When the load drives a strain wave gearhead backwards, its cam and flexible bearing push towards the motor with up to 260 N. This part stops them and passes the thrust to the input bearing. It spins with the hub at 3,000 rpm.

Take the hub's shoulder, 29.6 mm across, as zero, positive towards the motor. Behind it the hub is a 25.01 mm journal. The input bearing's inner race starts at 6.4 mm, and its outside is 32.2 mm across. The space between shoulder and race must be filled solidly.

The cam and the flexible bearing end at -0.1 mm, and must keep that freedom. The bearing's inner race is oval: its bore measures 60.9 by 59.1 mm and its outside 64.9 by 63.1 mm. Of the bearing, only that race may be touched. A fixed wall begins at 3.9 mm, with a 41 mm hole round the hub. Grease all round; 400 a year.

The thrust arrives on a wide thin race and leaves through a small one, so the part is a disc with a boss. It is all round, and is turned from 42CrMo4 with the boss and bore in one chucking.

The disc is 63 mm across. That reaches over the flexible race at its lobes, where the bore is widest, and still stays inside its outside at the narrow places, so of the bearing it touches only that race. It is 2.5 mm thick, which leaves 1.4 mm to the fixed wall.

The boss is 30 mm across and ends at 6.4 mm. It passes through the wall's hole with 5.5 mm all round and bears only on the input bearing's inner race. Its length keeps the disc hard against the hub's shoulder, so the cam's 0.1 mm of freedom is preserved.

The bore is 25.03 mm and slides over the journal by hand. The outer corners and the bore's mouths have 0.3 mm chamfers.

The model, in CadQuery:

```python
"""Cam retainer. Lies between the hub's shoulder and the input bearing. It leaves the cam free, and takes its thrust when the load drives."""

import cadquery as cq

JOURNAL_GRIP = 0.01  # ground to k5
SLIP = 0.02  # play of the bore on the hub's journal, on the diameter
END_FLOAT = 0.1  # along the axis, of the cam and of the input bearing
MOUTH = 0.3  # of holes and small pieces
IN_BEARING_ID = 25
WAVE_BEARING_W = 13
IN_BEARING_AT = 122
CUP_AT = 72
CUP_L = 44
WAVE_INSET = 0.5  # of the bearing inside the cup's rim
WAVE_AT = CUP_AT + CUP_L - WAVE_INSET - WAVE_BEARING_W
CAM_LIP_D, CAM_LIP_T = 63, 3.5
CAM_AT, CAM_W = WAVE_AT - CAM_LIP_T, WAVE_BEARING_W + CAM_LIP_T
RETAINER_AT, RETAINER_T, RETAINER_BOSS_D = CAM_AT + CAM_W + END_FLOAT, 2.5, 30
RETAINER_L = IN_BEARING_AT - RETAINER_AT

bore = IN_BEARING_ID + JOURNAL_GRIP + SLIP
retainer = (
    cq.Workplane("XY")
    .circle(CAM_LIP_D / 2)
    .extrude(RETAINER_T)
    .edges("%CIRCLE")
    .chamfer(MOUTH)
    .faces(">Z")
    .workplane()
    .circle(RETAINER_BOSS_D / 2)
    .extrude(RETAINER_L - RETAINER_T)
    .faces(">Z")
    .edges()
    .chamfer(MOUTH)
    .faces(">Z")
    .workplane()
    .hole(bore)
    .edges("%CIRCLE")
    .edges(cq.selectors.RadiusNthSelector(0))
    .chamfer(MOUTH)
)

result = retainer
```
